The hub lets a syringe table turn freely round a fixed-height column shaft, 40 mm across. Heights are from the hub's lower face.
- Two ball bearings 40 x 52 x 7: the lower from 1.5 to 8.5, the upper from 91.5 to 98.5. A wave spring 1.5 high sits under the upper outer ring and must be able to push it.
- A drive pulley bolts on below, with a spigot 51.94 across and 1.5 high, and six M4 screws on radius 31.
- The table's plate, 3 thick with a 55.2 bore, lies at 95.5 and has six M4 screws on radius 31.
- A fixed splash collar, bore 73, surrounds the hub from 13 to 29. The gap should be narrow.
- Loads: 200 N down, 30 N m of tilt, 2.8 N m of torque.
- Solvent drips may reach the outside.
- 25 a year.

Both bearings and both flanges must share one axis, so the hub is turned from 6061 tube in two chuckings, the second in soft jaws.

The lower seat is 51.98 mm and grips its ring. The upper is 52.02 mm and 8.5 mm deep, so the ring slides on the wave spring and the pair runs without play. Between them the bore drops to 49.5 mm, which makes the shoulders. The lower seat also takes the pulley's spigot, so one bore centres both. At the top a 55 mm pilot, 3 mm high, centres the table.

The ends are 70 mm across to hold M4 threads 11 mm deep on radius 31. That diameter runs on to height 32, past the collar, and leaves a gap of 1.5 mm. Above it the hub is waisted to 58 mm to save weight. There 30 N m on 9,000 mm³ is only 3.3 MPa.

The part in CadQuery (millimetres):

```python
"""Hub."""

import cadquery as cq

PITCH = {2.5: 0.45, 3: 0.5, 4: 0.7, 5: 0.8, 6: 1.0}
LEAD_IN = 0.4
SEAT_TIGHT = 0.02
SEAT_PLAY = 0.02
BEARING_OD = 52
BEARING_W = 7
BEARING_SHOULDER_D = 49.5
WAVE_SPRING = (51.5, 47, 1.5)
FLANGE_THREAD = 11
PULLEY_W = 11
PULLEY_BOLT_R = 31
CAROUSEL_PULLEY_Z = 97
HUB_Z, HUB_D, HUB_PILOT_D, HUB_RECESS = CAROUSEL_PULLEY_Z + PULLEY_W, 70, 55, 1.5
HUB_WAIST_D, HUB_WAIST_Z, HUB_WAIST_RAMP = 58, (140, 187), 7
CAROUSEL_Z = 203.5
LOWER_PLATE_T = 3
BODY_Z = CAROUSEL_Z + LOWER_PLATE_T


def half_section(*points):
    """The (radius, height) outline of a turned piece."""
    return cq.Workplane("XZ").polyline(points).close()


def tapped(places, d, depth, pitch=None):
    """A blind thread at the given places; its core hole goes three pitches deeper."""
    pitch = pitch or PITCH[d]
    thread = places.circle(d / 2).extrude(-depth)
    core = places.circle((d - pitch) / 2).extrude(-(depth + 3 * pitch))
    return thread.union(core)


def bearing_bore(height, low, high):
    """A 6808 seat (diameter, depth) at each end, with a lead-in, and the shoulder between them; from the top down."""
    (low_r, low_z), (high_r, high_z), shoulder = (low[0] / 2, low[1]), (high[0] / 2, height - high[1]), BEARING_SHOULDER_D / 2
    return [(high_r + LEAD_IN, height), (high_r, height - LEAD_IN), (high_r, high_z), (shoulder, high_z), (shoulder, low_z), (low_r, low_z), (low_r, LEAD_IN), (low_r + LEAD_IN, 0)]


SLIDING_SEAT = (BEARING_OD + SEAT_PLAY, BEARING_W + WAVE_SPRING[2])
HUB_H = BODY_Z - HUB_Z
HUB_BORE = bearing_bore(HUB_H, (BEARING_OD - SEAT_TIGHT, BEARING_W + HUB_RECESS), SLIDING_SEAT)
HUB_PROFILE = [(HUB_D / 2 - 0.5, 0), (HUB_D / 2, 0.5), (HUB_D / 2, CAROUSEL_Z - HUB_Z - 1), (HUB_D / 2 - 1, CAROUSEL_Z - HUB_Z), (HUB_PILOT_D / 2, CAROUSEL_Z - HUB_Z),
               (HUB_PILOT_D / 2, HUB_H - 0.3), (HUB_PILOT_D / 2 - 0.3, HUB_H)]
HUB_WAIST = [(d / 2, z - HUB_Z) for d, z in ((HUB_D, HUB_WAIST_Z[0]), (HUB_WAIST_D, HUB_WAIST_Z[0] + HUB_WAIST_RAMP), (HUB_WAIST_D, HUB_WAIST_Z[1] - HUB_WAIST_RAMP), (HUB_D, HUB_WAIST_Z[1]))]

hub = half_section(*HUB_PROFILE[:2], *HUB_WAIST, *HUB_PROFILE[2:], *HUB_BORE).revolve(360, (0, 0, 0), (0, 1, 0))
for face in (cq.Plane((0, 0, CAROUSEL_Z - HUB_Z), (1, 0, 0), (0, 0, 1)), cq.Plane((0, 0, 0), (1, 0, 0), (0, 0, -1))):
    hub = hub.cut(tapped(cq.Workplane(face).polarArray(PULLEY_BOLT_R, 0, 360, 6), 4, FLANGE_THREAD))

result = hub
```
